On each driven wheel's axle, a ring has to fill the space between a bearing and a sprocket, and give a rubber seal something to run on.

Measure from the bearing's inner ring, whose face is 68 mm across. The sprocket's face is 32.8 mm away. An end bolt clamps sprocket, ring and bearing together. The shaft between them is 45 mm. Two keys, opposite each other, are already in the shaft when the ring goes on from its end; they are 14 mm wide, stand 3.5 mm proud, and reach 10.8 mm into the space from the sprocket's side.

The seal is a 70 × 90 × 7 with a dust lip. Its main lip runs 2.5 mm from the bearing's face. The axle turns at up to 38 rpm, with chain grease on one side and sand never far away. We build 160 axles a year.

Sand under a seal lip cuts a groove in soft steel, so the running surface has to be hard and smooth. A separate sleeve keeps that work off the axle and can be replaced. I turn it from 42CrMo4, harden it, and grind the outside to 70 mm h9 with Ra 0.4.

It is 32.8 mm long, so the end bolt's clamping force passes straight through it. The bore is 45.1 mm, an easy slide on the shaft. Because it must pass over the fitted keys, two keyways run its whole length. They reach 26.3 mm from the axis, 0.3 mm above the keys, and leave 7.8 mm of wall at their corners, under the running surface. They are 14.2 mm wide, 0.1 mm clear of the keys on each side: at the keys' own 14 mm there would be no play for two keys and for what hardening warps. The sleeve carries no torque, so the play does no harm.

The outside tapers over 1.5 mm at each end to lead the seal lip on. The lip runs 1 mm past that taper.

The part in CadQuery (millimetres):

```python
"""Seal sleeve. The end bolt clamps the bearing's inner ring through sprocket and sleeve. The seal runs on its hardened and ground outside."""

import cadquery as cq

WALL_X = -120
WALL_T = 12
TOOTH_W = 16.2
MOTOR_HUB = (69, 40)
DRIVE_X = WALL_X - WALL_T
DRIVE_SHOULDER = 7
DRIVE_SHAFT_L = 80
DRIVE_SPACER_L = (DRIVE_SHAFT_L - MOTOR_HUB[1]) / 2  # the motor's sprocket, which sets the chain's line, has a spacer of this length on each side
CHAIN_X = DRIVE_X - DRIVE_SHOULDER - DRIVE_SPACER_L - MOTOR_HUB[1] + TOOTH_W / 2
HUB_BACK = -150
SEAL_SLEEVE_D = 70
AXLE_END_D = 45
AXLE_KEY = (14, 9, 56, 5.5)  # two of DIN 6885: width, height, length, depth in the shaft
SLEEVE_KEY_PLAY = 0.2  # in width: the hardened sleeve slides over both fitted keys, and carries no torque


def section_of(outside, bore):
    """Half the section of a turned piece, from (diameter, z) along its outside and along its bore, both with z rising."""
    return cq.Workplane("XZ").polyline([(d / 2, z) for d, z in [*outside, *reversed(bore)]]).close()


def keyways_in_hub(key, d, length):
    """Two opposite keyways, as one block through the bore."""
    width, height, _, depth = key
    return cq.Workplane("XY").box(2 * (d / 2 + height - depth + 0.3), width, length, centered=(True, True, False))


SEAL_SLEEVE_L = round(HUB_BACK - CHAIN_X - TOOTH_W / 2, 1)
SEAL_SLEEVE_OUTSIDE = [(SEAL_SLEEVE_D - 1.5, 0), (SEAL_SLEEVE_D, 1.5), (SEAL_SLEEVE_D, SEAL_SLEEVE_L - 1.5), (SEAL_SLEEVE_D - 1.5, SEAL_SLEEVE_L)]
SEAL_SLEEVE_BORE = [(AXLE_END_D + 1.1, 0), (AXLE_END_D + 0.1, 0.5), (AXLE_END_D + 0.1, SEAL_SLEEVE_L - 0.5), (AXLE_END_D + 1.1, SEAL_SLEEVE_L)]

sleeve = (
    section_of(SEAL_SLEEVE_OUTSIDE, SEAL_SLEEVE_BORE)
    .revolve(360, (0, 0, 0), (0, 1, 0))
    .cut(keyways_in_hub((AXLE_KEY[0] + SLEEVE_KEY_PLAY, *AXLE_KEY[1:]), AXLE_END_D, SEAL_SLEEVE_L))
)

result = sleeve
```
